We fit 40 below-elbow sports prostheses a year, each from a scan, and need the piece that joins stump and arm. From the elbow axis, the limb in its liner is an 80 by 72 mm oval at 55 mm and 58 mm round at 92 mm, and ends at 104 mm in a 38 mm cap with a 7.8 mm toothed pin; the pin's lock starts at 112.5 mm, on four M3 screws in a 14 by 26 mm rectangle, and a keyed ring of 72.5 mm bore, 29 mm deep, slides on up to 100 mm, with eight radial M4 screws at 110 mm and a push button at 122 mm. The elbow must bend to a right angle, a 12 mm strap behind it, buckled on the inner side, pulls 160 N at each side, and the tool adds 10 N m of twist, in sweat. The strap ends in a 1.5 mm steel anchor inside the outer wall and a cam buckle outside the inner one, each on a 6 mm binding post, and a 3 mm foam pad lies over the bone on each side of the elbow.

Every limb differs, so this is a PA12 powder print straight from the scan, built spigot up so that the spigot comes out round. From 55 to 92 mm the cavity is the limb's own oval less 0.8 mm all round; it presses on all sides there. The oval is too slight to carry the twist by its shape: 10 N m would take about 1.8 MPa on two opposite quarters of the limb, far more than skin bears. Friction and the wings must hold it, and whether they do in sweat is open. Before any sport, the wearer, once sweating in the liner, tries each print with a slowly rising twist at the tool, up to 10 N m, and stops at slip or pain. If it falls short, a flatter oval won't save it: even one half as wide as it is deep would press with 0.3 MPa. The socket then needs rigid side hinges to a cuff on the upper arm, which takes the twist, and the strap's fixings moved clear of them.

Two wings reach past the elbow axis and take the strap. The inner one's buckle land runs on as a rib, 42 mm in all, over the root, which the strap bends. The front rim is cut back to 50 mm with flared corners and a 2 mm rounded lip, to let the upper arm close.

A funnel in the floor, 25 mm narrowing to 10 mm, guides the pin into the lock. A fence locates the lock, and a notch clears the button. The spigot is 72 mm across, for 0.25 mm a side, and 28.5 mm long, so the ring stops on the shoulder. Bosses for the eight inserts also tie the floor to the spigot.

The part in FreeCAD (millimetres):

```python
"""Socket."""

import math
import FreeCAD as App
import Part
from FreeCAD import Vector

LINER_ROWS = [
    (-69, 108, -128, 24, 49, 7),
    (-50, 88, -102, 9, 46, 4),
    (-31, 69, -77, -5, 44, 1),
    (-21, 62, -56, -17, 42, 0),
    (-12, 59, -36, -28, 39, 0),
    (-4, 55, -17, -35, 37, 0),
    (1, 49, -4, -39, 36, 0),
    (8, 50, 6, -39, 36, 0),
    (14, 50, 13, -43, 36, 0),
    (22, 47, 22, -44, 36, 0),
    (31, 42, 31, -43, 37, 0),
    (43, 42, 43, -42, 37, 0),
    (55, 40, 55, -40, 36, 0),
    (68, 37, 68, -37, 34, 0),
    (82, 33, 82, -33, 32, 0),
    (92, 29, 92, -29, 29, 0),
    (99, 25, 99, -25, 25, 0),
]
STUMP_ROWS = LINER_ROWS[-5:-1]  # the oval stump fills the socket, which so has a long hold on it
LINER_END_Z = LINER_ROWS[-1][0]
CAP_D = 48
CAP_FACE_D = 38
SHELL_ROWS = [(-11, 44.5, 44.5, 44.5, 0), (3, 43.5, 43.5, 43.5, 0), (16, 43.5, 43.5, 43.5, 2), (30, 43.5, 44.5, 44, 4.5),
              (39, 43.5, 45.5, 45, 2.5), (49, 43.5, 45, 44.5, 0), (59, 42.5, 42.5, 41.5, 0), (68, 39, 39, 36, 0)]
WING_BORE_R = 40.5
MOUTH_ROWS = [*((z, WING_BORE_R, WING_BORE_R, WING_BORE_R, flare) for z, flare in ((-12, 0), (3, 0), (15, 1.5))),
              (29, 37, 42, 42, 6), (38, 36, 42.5, 42, 4), (47, 36, 42, 41, 1)]  # the inside opens like a bell toward the front rim
SHELL_SECTIONS, SHELL_SEAM_ROW, SHELL_SEAM_DEPTH = 20, SHELL_ROWS[3], 0.3
TRIM = [(270, 38), (299, 37), (318, 33), (335, 26), (344, 14), (346, 2), (349, -5), (359, -8), (13, -6), (20, 2),  # inner wing
        (24, 12), (32, 24), (45, 35), (59, 43), (74, 48), (90, 50), (107, 48),  # front rim
        (120, 43), (131, 35), (138, 26), (145, 18), (156, 9), (168, 0), (179, -6), (193, -8), (210, -8), (221, -8), (226, -3),  # outer wing
        (225, 6), (214, 13), (207, 20), (210, 26), (223, 32), (241, 37)]  # window for the elbow's point
TRIM_R = (30, 55)
RIM_ROUND, LIP_ROUND = 0.8, 2  # the rim's outer edge, and the one toward the limb
TUBE_D, SOCKET_END_Z = 80, 100
WALL = 2.5
FLOOR_Z, FLOOR_T, FLOOR_R = 104, 8.5, 26
GRIP, CAVITY_SECTIONS = 0.8, 24  # the cavity is the stump's own oval, this much smaller all round
CUP_BACK = [(35.5, 81), (31.5, 93), (FLOOR_R, 102)]  # r, z of the cup's outside
FLOOR_HOLE, FLOOR_FUNNEL, FENCE = 10, 25, 1.5  # the funnel's throat overhangs the lock's mouth, so the pin meets no ledge
STRAP_W, STRAP_TILT, STUD_Z, STUD_ANGLE = 12, 4, 2, 176
STUD_SEAT_R, STUD_SEAT_D = 43.4, 9.4
BINDER_D = 6
BINDER_HEAD_D = 10
ANCHOR_R = 39
ANCHOR_T = 1.5
ANCHOR_W = 17
ANCHOR_ROOM_R, ANCHOR_ROOM_ANGLE, ANCHOR_ROOM_ARC = 41.3, 195, 80
BUCKLE_SEAT_R, BUCKLE_LAND_X, BUCKLE_SCREW_X, BUCKLE_POST_SUNK = 45, 12, 4, 6
BUCKLE_LAND_L, BUCKLE_LAND_CORNER = 42, 5  # the land runs on as a rib over the wing's root, which the strap bends and twists
BUCKLE_X = (-5, 18)
PAD_R, PAD_T, PAD_Z, PAD_W, PAD_CORNER = 38, 3, 11, 30, 7  # foam over both bones of the elbow, squeezed by a third
PAD_ARC, PAD_ANGLES = 30, (4, 181)
LOCK_CLOCK = 22.5
LOCK_Z = FLOOR_Z + FLOOR_T
LOCK_OUTLINE = [(-23, 8.5), (-9, 17), (9, 17), (19, 11.5)]  # one half
LOCK_CORNER = 4
LOCK_BASE = 6.5  # the lock's base under its pawl, which sets the button's height
LOCK_SCREW_X, LOCK_SCREW_Y = 14, 26
PAWL_T = 6
PAWL_PLAY = 0.2
PAWL_Z = LOCK_Z + LOCK_BASE + PAWL_PLAY
BUTTON_Z = PAWL_Z + PAWL_T / 2
BUTTON_NOTCH_W = 13
SEAM = 0.6
SPIGOT_D, SPIGOT_L, SPIGOT_PLAY = 72, 28.5, 0.25
KEY_W, KEY_L, KEY_ANGLE = 4, 8, 112.5
RADIAL_SCREWS = 8
RADIAL_Z = 110
RADIAL_INSERT_R, RADIAL_BOSS_R, RADIAL_BOSS_D = 35.9, FLOOR_R - 1, 10
SHOULDER_L = 8
INSERT_M3 = (3, 4)
INSERT_M4 = (4, 6)
LEAD_IN, INSERT_LEAD_IN, PRINT_PLAY = 0.5, 0.3, 0.2
X, Y, Z = Vector(1, 0, 0), Vector(0, 1, 0), Vector(0, 0, 1)


def move(x, y, z):
    return App.Placement(Vector(x, y, z), App.Rotation())


def turn(axis, angle):
    return App.Placement(Vector(), App.Rotation(axis, angle))


def put(shape, place):
    return shape.transformed(place.toMatrix())


def radial(r, angle, z):
    """A place on the arm's wall, with its Z pointing outward and its X toward the elbow."""
    return turn(Z, angle) * move(r, 0, z) * turn(Y, 90)


def tangent(r, angle):
    """A place on the arm's wall, with its Z pointing outward and its X round the arm."""
    return radial(r, angle, 0) * turn(Z, 90)


def polar(r, angle, z):
    return Vector(r * math.cos(math.radians(angle)), r * math.sin(math.radians(angle)), z)


def spread(count, first=0):
    return [first + 360 * k / count for k in range(count)]


def mirrored(half):
    """A closed outline from its upper half."""
    return [*half, *((x, -y) for x, y in reversed(half))]


def rounded(points, corner, grow=0):
    """A flat face with rounded corners, grown all round."""
    corners = [Vector(x, y, 0) for x, y in points]
    arcs = []
    for a, p, b in zip([corners[-1], *corners], corners, [*corners[1:], corners[0]]):
        to_a, to_b = (a - p).normalize(), (b - p).normalize()
        inward = (to_a + to_b).normalize()
        half = inward.getAngle(to_a)
        centre = p + inward * (corner / math.sin(half))
        start, stop = (centre + (p + u * (corner / math.tan(half)) - centre) * ((corner + grow) / corner) for u in (to_a, to_b))
        arcs.append((start, centre - inward * (corner + grow), stop))
    edges = []
    for arc, following in zip(arcs, [*arcs[1:], arcs[0]]):
        edges += [Part.Arc(*arc).toShape(), Part.makeLine(arc[2], following[0])]
    return Part.Face(Part.Wire(edges))


def even(rows, count):
    """Rows at even steps, on curves that pass through the given ones and never overshoot them."""
    steps = [math.dist(a, b) for a, b in zip(rows, rows[1:])]
    rates = [[(v - u) / h for u, v in zip(a, b)] for a, b, h in zip(rows, rows[1:], steps)]
    slopes = [rates[0], *([2 * p * q / (p + q) if p * q > 0 else 0 for p, q in zip(a, b)] for a, b in zip(rates, rates[1:])), rates[-1]]
    out = []
    for i in range(count):
        s, k = i * sum(steps) / (count - 1), 0
        while k < len(steps) - 1 and s > steps[k]:
            s, k = s - steps[k], k + 1
        t, h = s / steps[k], steps[k]
        out.append([(1 + 2 * t) * (1 - t) ** 2 * a + t * (1 - t) ** 2 * h * p + t * t * (3 - 2 * t) * b + t * t * (t - 1) * h * q
                    for a, b, p, q in zip(rows[k], rows[k + 1], slopes[k], slopes[k + 1])])
    return out


def flared(z, half_width, front, back, flare, inset=0):
    """A section across the socket: an oval with fuller front corners."""
    a, b = (front + back) / 2 - inset, half_width - inset
    middle = Vector(0, (front - back) / 2, z)
    points = []
    for t in map(math.radians, spread(16)):
        spot = Vector(b * math.sin(t), -a * math.cos(t), 0)
        if spot.y > 0:
            spot = spot + Vector(spot).normalize() * (flare * math.sin(2 * t) ** 2)
        points.append(middle + spot)
    curve = Part.BSplineCurve()
    curve.interpolate(Points=points, PeriodicFlag=True, Parameters=[float(k) for k in range(len(points) + 1)])
    return Part.Wire([curve.toShape()])


def loft(rows):
    return Part.makeLoft([flared(*row) for row in rows], True, False, False, 8)


def turned(points):
    """The half section (r, z) of a round piece, ready to be revolved about Z."""
    return Part.Face(Part.makePolygon([Vector(r, 0, z) for r, z in [*points, points[0]]]))


def sector(radii, heights, middle, arc):
    """A piece of a ring about Z."""
    (r0, r1), (z0, z1) = radii, heights
    piece = turned([(r0, z0), (r1, z0), (r1, z1), (r0, z1)]).revolve(Vector(), Z, arc)
    return put(piece, turn(Z, middle - arc / 2))


def insert_hole(size, beyond=1):
    """Room for a heat-set insert below z = 0, and for the screw's tip beyond it."""
    d, length = size
    seat, tip = (d + 1) / 2, (d + PRINT_PLAY) / 2
    return turned([(0, 1), (seat + INSERT_LEAD_IN, 1), (seat + INSERT_LEAD_IN, 0), (seat, -INSERT_LEAD_IN), (seat, -length),
                   (tip, -length), (tip, -length - beyond), (0, -length - beyond)]).revolve(Vector(), Z, 360)


STRAP = move(0, 0, STUD_Z) * turn(X, STRAP_TILT)
ANCHOR, BUCKLE = tangent(ANCHOR_R, STUD_ANGLE), tangent(BUCKLE_SEAT_R, 0)
BUCKLE_POST = BUCKLE * move(BUCKLE_SCREW_X, 0, -BUCKLE_POST_SUNK)
PADS = [turn(Z, a) * move(0, 0, PAD_Z) for a in PAD_ANGLES]
LOCK_SCREWS = [move(i * LOCK_SCREW_X / 2, j * LOCK_SCREW_Y / 2, 0) for i in (1, -1) for j in (1, -1)]
LOCK = turn(Z, LOCK_CLOCK)


def cavity_rows():
    """The flared mouth, then the stump's oval less the grip, then the seat of the liner's cap."""
    stump = [(z, half - GRIP, front - GRIP, -back - GRIP, 0) for z, front, _, back, half, _ in STUMP_ROWS]
    cap = [(z, r, r, r, 0) for z, r in ((LINER_END_Z, CAP_D / 2 + LEAD_IN), (FLOOR_Z, CAP_FACE_D / 2 + LEAD_IN))]
    return [*MOUTH_ROWS, *stump, *cap]


def trim_face():
    """The trim line as a band of radial rulings, which cuts the wall square all round."""
    line = [polar(WING_BORE_R, angle, z) for angle, z in (*TRIM, TRIM[0])]
    run = [0.0]
    for a, b in zip(line, line[1:]):
        run.append(run[-1] + (b - a).Length)
    rings = []
    for r in TRIM_R:
        curve = Part.BSplineCurve()
        curve.interpolate(Points=[polar(r, angle, z) for angle, z in TRIM], PeriodicFlag=True, Parameters=run)
        rings.append(curve)
    return rings[0].makeRuledSurface(rings[1]).toShape()


def pad_shape(radii):
    """A wing pad's outline between two radii."""
    shape = sector(radii, (-PAD_W / 2, PAD_W / 2), 0, PAD_ARC)
    return shape.makeFillet(PAD_CORNER, [e for e in shape.Edges if abs(e.Length - radii[1] + radii[0]) < 0.01])


def buckle_seat():
    """The flat land on the inner wing that the buckle lies on."""
    x0, x1 = BUCKLE_X[0], BUCKLE_LAND_X
    y0, y1 = -STRAP_W / 2, BUCKLE_LAND_L - STRAP_W / 2
    seat = rounded([(x0, y0), (x1, y0), (x1, y1), (x0, y1)], BUCKLE_LAND_CORNER).extrude(Vector(0, 0, -2 * WALL))
    seat = put(seat, BUCKLE).cut(Part.makeCylinder(WING_BORE_R + 1, 2 * BUCKLE_LAND_L, Vector(0, 0, -BUCKLE_LAND_L)))
    return put(seat, STRAP)


def lock_outline(grow):
    return rounded(mirrored(LOCK_OUTLINE), LOCK_CORNER, grow)


def shared_edges(a, b):
    return [e for e in a.Edges if any(e.isSame(other) for other in b.Edges)]


r, bore_r, spigot, end, tube_z = TUBE_D / 2, TUBE_D / 2 - WALL, SPIGOT_D / 2, SOCKET_END_Z + SPIGOT_L, SHELL_ROWS[-2][0]
fence_inside, fence_outside = (lock_outline(PRINT_PLAY + w).extrude(Vector(0, 0, FENCE)) for w in (0, FENCE))
pad_seat, pad_room, land = pad_shape((PAD_R, WING_BORE_R + 2)), pad_shape((PAD_R - 2 * PAD_T, PAD_R)), buckle_seat()
seam_outside, seam_inside = (Part.Face(flared(*SHELL_SEAM_ROW, inset=inset)).extrude(Vector(0, 0, SEAM))
                             for inset in (-WALL, SHELL_SEAM_DEPTH))
seam = seam_outside.cut(seam_inside).translated(Vector(0, 0, -SEAM / 2))
cavity = loft(even(cavity_rows(), CAVITY_SECTIONS))

socket = loft(even(SHELL_ROWS, SHELL_SECTIONS))
tube = turned([(0, tube_z), (r, tube_z), (r, SOCKET_END_Z - SEAM), (r - SEAM, SOCKET_END_Z), (spigot, SOCKET_END_Z),
               (spigot, end - LEAD_IN), (spigot - LEAD_IN, end), (0, end)]).revolve(Vector(), Z, 360)
socket = socket.fuse(tube).removeSplitter()

# room round the cup and for the lock
cup_back = Part.BSplineCurve()
cup_back.interpolate([Vector(x, 0, z) for x, z in CUP_BACK])
room = Part.makePolygon([Vector(x, 0, z) for x, z in (
    CUP_BACK[-1], (FLOOR_R, LOCK_Z), (0, LOCK_Z), (0, end), (spigot - WALL, end), (spigot - WALL, SOCKET_END_Z - WALL),
    (bore_r, SOCKET_END_Z - SHOULDER_L), (bore_r, CUP_BACK[0][1]), CUP_BACK[0])])
socket = socket.cut(Part.Face(Part.Wire([cup_back.toShape(), *room.Edges])).revolve(Vector(), Z, 360))

boss = Part.makeCylinder(RADIAL_BOSS_D / 2, spigot - 1 - RADIAL_BOSS_R)  # they also tie the floor to the spigot
socket = socket.fuse([put(boss, radial(RADIAL_BOSS_R, a, RADIAL_Z)) for a in spread(RADIAL_SCREWS)]).removeSplitter()

fence = fence_outside.cut(fence_inside)  # fence that locates the lock
socket = socket.fuse(put(fence, LOCK * move(0, 0, LOCK_Z))).removeSplitter()

key_w = KEY_W + 2 * SPIGOT_PLAY
keyway = Part.makeBox(3 * WALL, key_w, KEY_L, Vector(spigot - 2 * WALL, -key_w / 2, end - KEY_L))
socket = socket.cut(put(keyway, turn(Z, KEY_ANGLE)))

# notch for the release button
notch_r, notch_top = BUTTON_NOTCH_W / 2, 2 * (end - BUTTON_Z)
notch_arc = Part.Arc(Vector(0, notch_r, 0), Vector(notch_r, 0, 0), Vector(0, -notch_r, 0)).toShape()
notch_sides = Part.makePolygon([Vector(0, -notch_r, 0), Vector(-notch_top, -notch_r, 0), Vector(-notch_top, notch_r, 0),
                                Vector(0, notch_r, 0)])
notch = Part.Face(Part.Wire([notch_arc, *notch_sides.Edges])).extrude(Vector(0, 0, 3 * WALL))
socket = socket.cut(put(notch, radial(spigot - 2 * WALL, LOCK_CLOCK, BUTTON_Z)))

# funnel for the pin
hole_r, funnel_r = FLOOR_HOLE / 2, FLOOR_FUNNEL / 2
funnel = turned([(0, FLOOR_Z - 1), (funnel_r, FLOOR_Z - 1), (funnel_r, FLOOR_Z), (hole_r, FLOOR_Z + funnel_r - hole_r),
                 (hole_r, LOCK_Z + 1), (0, LOCK_Z + 1)]).revolve(Vector(), Z, 360)
socket = socket.cut(funnel)
socket = socket.cut([put(insert_hole(INSERT_M3, 1.5), LOCK * move(0, 0, LOCK_Z) * screw) for screw in LOCK_SCREWS])
socket = socket.cut([put(insert_hole(INSERT_M4, 2), radial(RADIAL_INSERT_R, a, RADIAL_Z)) for a in spread(RADIAL_SCREWS)])

socket = socket.cut(cavity)
pieces = socket.generalFuse([trim_face()])[0]
socket = max(pieces.Solids, key=lambda s: s.Volume)
rim, outside, inside = sorted((f for f in socket.Faces if isinstance(f.Surface, Part.BSplineSurface)), key=lambda f: f.Area)
lip_edges, rim_edges = shared_edges(rim, inside), shared_edges(rim, outside)
socket = socket.makeFillet(LIP_ROUND, lip_edges)
socket = socket.makeFillet(RIM_ROUND, rim_edges)

socket = socket.fuse([put(pad_seat, pad) for pad in PADS]).removeSplitter()
socket = socket.cut([put(pad_room, pad) for pad in PADS])
anchor_room = (-ANCHOR_W, ANCHOR_W / 2 + LEAD_IN)
socket = socket.cut(put(sector((PAD_R - 1, ANCHOR_ROOM_R), anchor_room, ANCHOR_ROOM_ANGLE, ANCHOR_ROOM_ARC), STRAP))
anchor_flat = Part.makeCylinder(STUD_SEAT_D / 2, WALL / 2)  # flat under the anchor
socket = socket.fuse(put(anchor_flat, STRAP * ANCHOR * move(0, 0, ANCHOR_T))).removeSplitter()
stud = STRAP * radial(STUD_SEAT_R, STUD_ANGLE, 0)
binder_r = (BINDER_D + PRINT_PLAY) / 2
socket = socket.cut(put(Part.makeCylinder(STUD_SEAT_D / 2, WALL), stud))  # washer seat
socket = socket.cut(put(Part.makeCylinder(binder_r, 3 * WALL, Vector(0, 0, -2 * WALL)), stud))
socket = socket.cut(seam)  # fine seam between the wings and the bulge
socket = socket.fuse(land).removeSplitter()
post = STRAP * BUCKLE_POST
socket = socket.cut(put(Part.makeCylinder((BINDER_HEAD_D + PRINT_PLAY) / 2, 2 * WALL, Vector(0, 0, -2 * WALL)), post))
socket = socket.cut(put(Part.makeCylinder(binder_r, WALL + BUCKLE_POST_SUNK + 1, Vector(0, 0, -WALL)), post))

result = socket
Part.show(result)
```
